- Lower of two plates that grip the three arms of a camera multirotor; it also carries battery, power board and camera gimbal. 100 a year, dry outdoor use.
- Datum: frame centre, nose toward −y, mm.
- Arms, 19.05 square, lie on top: M3 bolts at radii 64.5 and 91.5, at 90°, 210° and 330°.
- Upper plate: M3 bolts at (±68.5, −18.5), (±41.5, −98.5).
- Gimbal, against the underside: M3 at (±42, −55.5), (0, −115). Four rubber buttons, 9 across, stand up 1.5 at (±26, −62), (±26, −112).
- Power board above: M3 at (0, 36.3), (0, −20.3), (±28.3, 8). Its plugs near (±25, −17) must be reachable from below.
- Lead clips: M3 at (38, 31), (31, 46).
- Battery below, 44 wide: straps 16 wide at y = 10 and 47.5.
- Flat lead, 10.4 wide, passes at (−31, −40).
- Worst load, at one arm: 1.1 kN downward at the inner bolt and up to 1.5 kN upward at the outer one. Bolt heads are 5.6 across.

Everything here sits against a flat face, so the part is a routed sheet. Phenolic laminate insulates under the power board and needs no tooling at 100 a year.

It is 2.4 mm thick. Under a 5.6 mm bolt head on a 3.2 mm hole, 1.5 kN presses on 16.6 mm², or 90 MPa, below the laminate's flatwise crushing strength. Bending around the arm bolts is still to be tested.

The outline is a truncated triangle about 181 mm wide, with a wing under each arm that reaches 98.5 mm from the centre, 7 mm past the outer bolt. It narrows toward the front and ends 4.5 mm past the foremost gimbal bolt.

Four 10 mm holes clear the rubber buttons, so the gimbal lies flat against the plate. Two 38 × 20 mm windows open the way to the power plugs. The strap slots are 18 × 3 mm and follow the battery's sides. A 15 × 7 mm slot passes the flat lead. Four small slots take cable ties.

The part in CadQuery (millimetres):

```python
"""Bottom plate."""

from math import cos, radians, sin
import cadquery as cq

PLATE = 2.4
M3_CLEAR = 3.2
PIVOT_RADIUS = 64.5
SPOKES = (210, 330, 90)  # left, right, tail
LOCK_PITCH = 27
WING_RADIUS, WING_HALF = 98.5, 10.5
NOTCH_X = 73.5
CHIN_HALF, CHIN_Y = 33.5, -119.5
BODY_BOLTS = [(-68.5, -18.5), (68.5, -18.5), (-41.5, -98.5), (41.5, -98.5)]
GIMBAL_STANDOFFS, GIMBAL_BOLT = [(-42, -55.5), (42, -55.5)], (0, -115)
GIMBAL_HOLES = GIMBAL_STANDOFFS + [GIMBAL_BOLT]
TIE_SLOTS, TIE_SLOT, TIE_SLOT_ANGLE = [(57.5, -73.5), (46, -91)], (7, 3), 57
PLUG_WINDOW, PLUG_WINDOW_AT = (38, 20, 8), 35  # under the plugs of each front arm
RIBBON_SLOT, RIBBON_AT = (15, 7), (-31, -40)
BOARD_Y = 8
BOARD_TURN = 45
BOARD_HOLE_PITCH = 40
OUTLET_TURNS = (90, 180, 0)
LEAD_CLIPS = ((38, 23.5), (31, 38.5))
LEAD_CLIP_REACH = 7.5
BATTERY = (44, 106, 33)
STRAP_T = 1.2
STRAP_YS = (10, 47.5)
STRAP_SLOT = (18, 3)
DAMPER_X, DAMPER_YS = 26, (-112, -62)
DAMPER_EAR = 7.5
DAMPER_PORT = 10


def polar(radius, angle):
    return radius * cos(radians(angle)), radius * sin(radians(angle))


def wing(along, across, angle):
    """A point given along and across one of the three spokes."""
    (x, y), (u, v) = polar(along, angle), polar(across, angle + 90)
    return x + u, y + v


def rounded_plate(corners):
    """A plate through corners (x, y, radius)."""
    body = cq.Workplane("XY").polyline([c[:2] for c in corners]).close().extrude(PLATE)
    for x, y, radius in corners:
        body = body.edges(cq.selectors.NearestToPointSelector((x, y, PLATE / 2))).fillet(radius)
    return body


def both_sides(half):
    return half + [(-x, y, r) for x, y, r in reversed(half)]


PIVOTS = [polar(PIVOT_RADIUS, a) for a in SPOKES]
LOCKS = [polar(PIVOT_RADIUS + LOCK_PITCH, a) for a in SPOKES]
DAMPERS = [(x, y) for y in DAMPER_YS for x in (-DAMPER_X, DAMPER_X)]
BOARD_HOLES = [(x * BOARD_HOLE_PITCH / 2, y * BOARD_HOLE_PITCH / 2) for x in (-1, 1) for y in (-1, 1)]
BOARD_SCREWS = [(x, y + BOARD_Y) for x, y in (wing(*at, BOARD_TURN) for at in BOARD_HOLES)]
CLIP_SCREWS = [(x, y + LEAD_CLIP_REACH) for x, y in LEAD_CLIPS]
STRAP_X = BATTERY[0] / 2 + STRAP_T / 2
WING = [
    (WING_HALF, WING_RADIUS, 3),
    (*wing(WING_RADIUS, WING_HALF, SPOKES[1]), 1),
    (*wing(WING_RADIUS, -WING_HALF, SPOKES[1]), 1),
    (NOTCH_X, wing(WING_RADIUS, -WING_HALF, SPOKES[1])[1], 1.6),
]


def centre_plate_openings():
    """What both centre plates have: bolt holes, slots for cable ties, and the way of the gimbal's flat lead."""
    openings = (
        cq.Workplane("XY")
        .pushPoints(PIVOTS + LOCKS + BODY_BOLTS + GIMBAL_HOLES)
        .circle(M3_CLEAR / 2)
        .extrude(PLATE)
    )
    for side in (-1, 1):
        openings = (
            openings.pushPoints([(side * x, y) for x, y in TIE_SLOTS])
            .slot2D(*TIE_SLOT, angle=side * TIE_SLOT_ANGLE)
            .extrude(PLATE)
        )
    return openings.pushPoints([RIBBON_AT]).slot2D(*RIBBON_SLOT).extrude(PLATE)


plate = rounded_plate(both_sides(WING + [(CHIN_HALF, CHIN_Y, DAMPER_EAR)]))
plate = plate.cut(centre_plate_openings())
plate = plate.cut(
    cq.Workplane("XY").pushPoints(BOARD_SCREWS + CLIP_SCREWS).circle(M3_CLEAR / 2).extrude(PLATE)
)
plate = plate.cut(cq.Workplane("XY").pushPoints(DAMPERS).circle(DAMPER_PORT / 2).extrude(PLATE))

window_length, window_width, window_radius = PLUG_WINDOW
window = (
    cq.Workplane("XY")
    .rect(window_length, window_width)
    .extrude(PLATE)
    .edges("|Z")
    .fillet(window_radius)
    .translate((0, PLUG_WINDOW_AT, 0))
)
for turn in OUTLET_TURNS[:2]:
    plate = plate.cut(
        window.rotate((0, 0, 0), (0, 0, 1), BOARD_TURN + turn).translate((0, BOARD_Y, 0))
    )

plate = plate.cut(
    cq.Workplane("XY")
    .pushPoints([(x, y) for x in (-STRAP_X, STRAP_X) for y in STRAP_YS])
    .slot2D(*STRAP_SLOT, angle=90)
    .extrude(PLATE)
)

result = plate
```
